Needed: a lid for a wiring groove, 300 a year. The groove is 4 mm wide and runs along the outside of a bent frame that turns just above a fixed base.

Origin is on the turning axis at the frame's underside; x runs along the groove, z up, in mm.

- The underside is flat to x = 48. It then bends up with an outside radius of 15 to a vertical face at x = 63.
- The groove is centred on y = 0.
- A round flange of radius 22 about the axis covers the groove's inner end. A cover's rim begins at z = 23 on the vertical face.
- The frame has M3 threads at (28, 5.5) in the underside, and at y = −5.5, z = 19 in the vertical face.
- A fixed pin passes below at radius 34 to 38. Its top is 1.5 under the underside. The base's flat top is 5 under the underside.
- The lid carries no load except fingers.

The fixed pin decides the thickness. A 0.5 mm strip leaves 1 mm above the pin as the frame turns past. The lower screw sits at a radius of 28.5 mm, so its head passes inside the pin.

Aluminium 5052-H32 is soft enough to roll to the 15 mm radius and stiff enough to stay there. The strip is laser-cut flat with both holes, rolled once and powder-coated.

It starts at x = 22.5, which is 0.5 mm outside the flange, and ends 0.3 mm below the cover's rim. The harness is therefore covered except for these two gaps, yet the lid comes off without disturbing either neighbour, once the frame is off its base. With the frame on the base it can't be removed: under the lower screw's button head, 1.65 mm high, only 2.85 mm is left, too little for a hex key.

The width is 18 mm. With the screws 5.5 mm from the centre line, that leaves 1.8 mm of metal outside each 3.4 mm hole and the same between hole and groove.

The part in CadQuery (millimetres):

```python
"""Harness strip. x and y are the brief's; z = 0 lies 57 mm below the frame's underside."""

import cadquery as cq

TILT_Z = 120
M3_CLEAR = 3.4
YOKE_T = 6
YOKE_BEND_R = 9
YOKE_Z = 57
ARM_X = 57  # inner face of both arms
FLOOR_Z = YOKE_Z + YOKE_T
BEND_X, BEND_Z = ARM_X - YOKE_BEND_R, FLOOR_Z + YOKE_BEND_R
STRIP_W, STRIP_T, STRIP_X0 = 18, 0.5, 22.5  # closes the groove
STRIP_SCREW_X, STRIP_SCREW_Y, STRIP_SCREW_Z = 28, 5.5, 76  # one under the floor, one on the arm
TILT_UNIT_X = ARM_X + YOKE_T
COVER_W = 76
RIM_T = 2
STRIP_TOP = TILT_Z - COVER_W / 2 - RIM_T - 0.3
TILT_UNIT = cq.Plane(origin=(TILT_UNIT_X, 0, TILT_Z), xDir=(0, 0, 1), normal=(1, 0, 0))
STRIP_FLOOR_SCREW, STRIP_ARM_SCREW = (STRIP_SCREW_X, STRIP_SCREW_Y), (STRIP_SCREW_Z - TILT_Z, STRIP_SCREW_Y)  # the second in the tilt unit's frame


strip = (
    cq.Workplane("XZ")
    .moveTo(STRIP_X0, YOKE_Z)
    .lineTo(BEND_X, YOKE_Z)
    .tangentArcPoint((TILT_UNIT_X, BEND_Z), relative=False)
    .lineTo(TILT_UNIT_X, STRIP_TOP)
    .lineTo(TILT_UNIT_X + STRIP_T, STRIP_TOP)
    .lineTo(TILT_UNIT_X + STRIP_T, BEND_Z)
    .tangentArcPoint((BEND_X, YOKE_Z - STRIP_T), relative=False)
    .lineTo(STRIP_X0, YOKE_Z - STRIP_T)
    .close()
    .extrude(STRIP_W / 2, both=True)
)
strip = (
    strip.copyWorkplane(cq.Workplane("XY", origin=(0, 0, YOKE_Z)))
    .pushPoints([STRIP_FLOOR_SCREW])
    .hole(M3_CLEAR, STRIP_T)
    .copyWorkplane(cq.Workplane(TILT_UNIT).workplane(offset=STRIP_T))
    .pushPoints([STRIP_ARM_SCREW])
    .hole(M3_CLEAR, STRIP_T)
)

result = strip
```
